- Seals the door of a stainless switch box against hosing, IP65.
- The box presents a standing lip, 1 mm thick, in a closed rectangle. Its middle line measures 134 × 219 mm, with square corners.
- With the door locked, 3.3 mm remains between the lip's top and the door's flat inner face, to which the gasket is fixed.
- On that face, two hinge leaves begin 70.5 mm to one side of the lip's centre. The lock's nut, 17 mm across flats and 2.5 mm thick, sits 55 mm to the other side, at mid-height.
- The door may hang up to 2 mm off centre, any way.
- One quarter-turn lock closes the door by hand, so the seal must be soft.
- Mild alkaline foam cleaner, daily; opened a few times a year.
- Quantity: 4,000 a year.

A thin lip and a hand-turned lock call for soft closed-cell foam. A sheet 5 mm thick is squeezed to 3.3 mm under the lip, which is 34%: enough to follow an uneven weld without a heavy lock.

The frame is 141 × 226 mm outside and 127 × 212 mm inside, centred on the lip. Its 7 mm web leaves 3 mm of foam on each side of the lip, so a door that hangs 2 mm off still seals. The outer corners have a 3 mm radius, which keeps the same 3 mm of foam round the lip's corner.

The web has no room to spare. On one side its outer edge just meets the hinge leaves; on the other its inner edge just meets the lock's nut, and only if the nut has a flat toward the foam. A corner would reach 64.8 mm from the centre, 1.3 mm under the web. So the tightened nut must be turned onward to the next flat, 60° at most, before the foam goes on; turned back, it would slacken the lock.

A steel-rule die cuts the frame in one piece, so there is no joint to leak. The foam is self-adhesive and goes straight onto the door.

The model, in OpenSCAD:

```openscad
// Door gasket.

$fn = 96;

WIDTH = 165;
HEIGHT = 250;
SHEET = 1;  // thickness of the box's lip
GUTTER = 15;
GASKET_W = 7;
GASKET_T = 5;
LIP_X = WIDTH / 2 - GUTTER;
LIP_Y = HEIGHT / 2 - GUTTER;
GASKET_EDGES = [for (w = [GASKET_W, -GASKET_W]) [2 * LIP_X - SHEET + w, 2 * LIP_Y - SHEET + w, 3]];

// edge = [width, height, corner radius]
module rounded_rectangle(edge) {
    offset(r = edge[2])
        square([edge[0] - 2 * edge[2], edge[1] - 2 * edge[2]], center = true);
}

linear_extrude(height = GASKET_T)
    difference() {
        rounded_rectangle(GASKET_EDGES[0]);
        rounded_rectangle(GASKET_EDGES[1]);
    }
```
